A delta robot needs a light, stiff link between its shoulder reducer and its elbow. Heights are in mm from the reducer's output face, positive away from the motor.

- Reducer: output spigot 50 h6, eight M3 on a 44 circle, in pairs 15° either side of each quarter.
- The fixed cheek round it lies at -2.5, out to 80 mm from the axis; another drive leaves 28 mm of radius for the hub.
- Elbow: parallel axis 162 away, on two flanged bearings 9 x 17 x 5 (flange 19 x 1.1), outer faces at -6.5 and 15.5.
- The reducer's grease must stay in, behind a clear disc 39 x 1 with a 36 x 1.5 O-ring.
- A home flag screws to the hub's upper edge: two M2, 14 and 20.5 towards the elbow, at height 1.1.
- Peak torque 9 N m, reversing, through 120° of swing.
- 600 needed yearly.

The arm reverses constantly, so mass costs torque. I mill it from 7075, 12 mm thick, with the hub 27 mm in radius and a block 22 mm wide only at the elbow.

Seven triangular pockets, 8 mm deep, leave a truss on one face. A shallow panel on the other brings the web to 3.2 mm. Peak torque means 9 / 0.162 = 56 N at the elbow. At 60 mm from the shoulder the moment is 5.7 N m. The web alone, 29 mm high there, would see about 13 MPa, so stiffness decides and the ribs supply it.

The hub drops 1.5 mm over the spigot, which leaves 1 mm to the cheek. Its M3 heads are sunk by 3 mm. A step behind the spigot's seat traps disc and O-ring against the reducer. The bearing seats are cut through in line and 0.01 mm tight; two M3 screws beside each bearing hold its flange.

The part in CadQuery (millimetres):

```python
"""Upper arm. x runs from the shoulder's axis to the elbow; z = 0 is the arm's middle plane, so the reducer's output face lies at z = -4.5, and +z points away from the motor."""

import math
import cadquery as cq

UP = (0, 0, 1)
FAR = (0, 1, 0)
BOTH = (1, -1)
PITCH = {2: 0.4, 2.5: 0.45, 3: 0.5, 4: 0.7, 5: 0.8, 6: 1, 8: 1.25, 16: 1.5, 20: 1.5, 25: 1.5}
CLEARANCE = {2: 2.4, 2.5: 2.9, 3: 3.4, 4: 4.5, 5: 5.5, 6: 6.6, 8: 9, 10: 11}
COUNTERBORE = {3: 6, 4: 8, 5: 9.5, 6: 11, 8: 14, 10: 18}
LEAD_IN = 0.3
POINT = 0.3  # of a 118 degree drill, in diameters
GROOVE = {1: (1.5, 0.8), 1.5: (2, 1.15)}  # width and depth by an O-ring's cord: 20 and 23% squeeze
ARM_L = 162
OUTPUT_D = 50
OUTPUT_PCD = 44
OUTPUT_AT = 4.5
HUB_SEAL = (36, 1.5)
HUB_R, HUB_EYE, HUB_WINDOW, WINDOW_T, ARM_T = 27, 32, 39, 1, 12
HUB_WINDOW = 32 if HUB_WINDOW is None else HUB_WINDOW
WINDOW_AT = GROOVE[HUB_SEAL[1]][1] - OUTPUT_AT
BLOCK, BLOCK_W, BLOCK_R = 24, 22, 6  # bearing block at the elbow
ARM_BACK = [(28, HUB_R, 20), (98, 31, 110), (ARM_L - BLOCK / 2, BLOCK / 2, 10)]
ARM_BELLY = [(ARM_L - 9, -BLOCK / 2, 10), (120, 1, 60), (60, 1.5, 70)]
ARM_POCKETS = [[(49, -2), (61, 24), (76, 4)], [(63, 25), (94, 25), (77, 4)], [(79, 4), (96, 24), (108, 4)], [(98, 25), (122, 18), (110, 4)],
               [(112, 3), (123, 17), (127, 1)], [(125, 18), (144, 11), (129, 1)], [(130, 0), (145, 9), (145, -5)]]
ARM_PANEL = [(27, 24, 2), (98, 27.5, 100), (142, 11.5, 2), (142, -4.5, 2), (120, 4, 60), (60, 4.5, 70), (34, -9, 2)]
POCKET_DEPTH, POCKET_R, PANEL_DEPTH = 8, 1.6, 0.8
BEARING_D = 17
BEARING_LIP = 19
LIP_T = 1.1
KEEPER = 8.3
SEAT_D = BEARING_D - 0.01
LIP_SEAT = BEARING_LIP + 0.3


def outline(corners, z):
    """A closed wire at height z through corners (x, y) or (x, y, radius)."""
    points, runs = [cq.Vector(c[0], c[1]) for c in corners], []
    for k, corner in enumerate(corners):
        here = points[k]
        back, on = (points[k - 1] - here).normalized(), (points[(k + 1) % len(points)] - here).normalized()
        radius, half = corner[2] if len(corner) > 2 else 0, back.getAngle(on) / 2
        reach = radius / math.tan(half)
        runs.append((here + back * reach, here + (back + on).normalized() * (radius / math.sin(half) - radius), here + on * reach) if radius else (here,))
    wire = cq.Workplane("XY", origin=(0, 0, z)).moveTo(runs[0][0].x, runs[0][0].y)
    for k, run in enumerate(runs):
        if k:
            wire = wire.lineTo(run[0].x, run[0].y)
        if len(run) == 3:
            wire = wire.threePointArc((run[1].x, run[1].y), (run[2].x, run[2].y))
    return wire.close()


def turned(profile, x=0):
    """Revolves corners (radius, z) about the upright axis at x."""
    return cq.Workplane("XZ", origin=(x, 0, 0)).polyline(profile).close().revolve(360, (0, 0, 0), (0, 1, 0))


def ring_of(d, angles):
    return [(d / 2 * math.cos(math.radians(a)), d / 2 * math.sin(math.radians(a))) for a in angles]


def tapped(m, at, way, depth):
    """A blind tapped hole with its pilot. way points out of the metal."""
    d, pilot_depth = m - PITCH[m], depth + 3 * PITCH[m]
    hole = turned([(0, 0), (m / 2, 0), (m / 2, -depth), (d / 2, -depth), (d / 2, -pilot_depth), (0, -pilot_depth - POINT * d)])
    return cq.Workplane(obj=hole.val().moved(cq.Location(cq.Plane(origin=at, xDir=(1, 0, 0), normal=way))))


def bearing_seats(x):
    """The seats of two flanged bearings through a block."""
    half, bore, lip = BLOCK_W / 2, SEAT_D / 2, LIP_SEAT / 2
    side = [(0, half), (lip, half), (lip, half - LIP_T), (bore + LEAD_IN, half - LIP_T), (bore, half - LIP_T - LEAD_IN)]
    return turned(side + [(r, -z) for r, z in side[::-1]], x)


OUTPUT_ANGLES = [90 * k + s * 15 for k in range(4) for s in BOTH]
HUB_SCREWS = ring_of(OUTPUT_PCD, OUTPUT_ANGLES)
ARM_EYES = [(41, y) for y in (2, 21)]
FLAG_TAPS = [(x, HUB_R, -3.4) for x in (14, 20.5)]


def make_upper_arm():
    root = ring_of(2 * HUB_R, [-62])[0]  # where the belly leaves the hub
    tip = [(ARM_L, BLOCK / 2), (ARM_L, -BLOCK / 2)]
    arm = outline([root, (0, HUB_R), *ARM_BACK, *tip, *ARM_BELLY], -ARM_T / 2).extrude(ARM_T)
    arm = arm.union(cq.Workplane("XY", origin=(0, 0, -ARM_T / 2)).circle(HUB_R).extrude(ARM_T))
    block = cq.Workplane("XY", origin=(ARM_L, 0, 0)).box(BLOCK, BLOCK, BLOCK_W).edges("|Z").fillet(BLOCK_R)
    arm = arm.union(block)
    for pocket in ARM_POCKETS:
        arm = arm.cut(outline([(x, y, POCKET_R) for x, y in pocket], -ARM_T / 2).extrude(POCKET_DEPTH))
    arm = arm.cut(outline(ARM_PANEL, ARM_T / 2 - PANEL_DEPTH).extrude(PANEL_DEPTH))

    # Pilot on the reducer's output, and a seat for the hub window and its O-ring
    pilot, window = OUTPUT_D / 2, HUB_EYE / 2 + 0.2
    window = HUB_WINDOW / 2 + 0.2
    arm = arm.cut(turned([(0, -ARM_T / 2), (pilot + LEAD_IN, -ARM_T / 2), (pilot, LEAD_IN - ARM_T / 2), (pilot, -OUTPUT_AT), (window, -OUTPUT_AT),
                          (window, WINDOW_AT + WINDOW_T), (HUB_EYE / 2, WINDOW_AT + WINDOW_T), (HUB_EYE / 2, ARM_T / 2), (0, ARM_T / 2)]))
    arm = arm.cut(bearing_seats(ARM_L))

    top = cq.Workplane("XY", origin=(0, 0, ARM_T / 2))
    arm = arm.copyWorkplane(top).pushPoints(HUB_SCREWS).cboreHole(CLEARANCE[3], COUNTERBORE[3], 3, ARM_T)
    arm = arm.copyWorkplane(top).pushPoints(ARM_EYES).hole(3, ARM_T)
    for at in FLAG_TAPS:
        arm = arm.cut(tapped(2, at, FAR, 4.2))
    # The two screws that hold a bearing's flange, on each side
    for side in BOTH:
        for s in BOTH:
            arm = arm.cut(tapped(3, (ARM_L + s * KEEPER, -s * KEEPER, side * BLOCK_W / 2), (0, 0, side * UP[2]), 7))
    return arm


result = make_upper_arm()
```
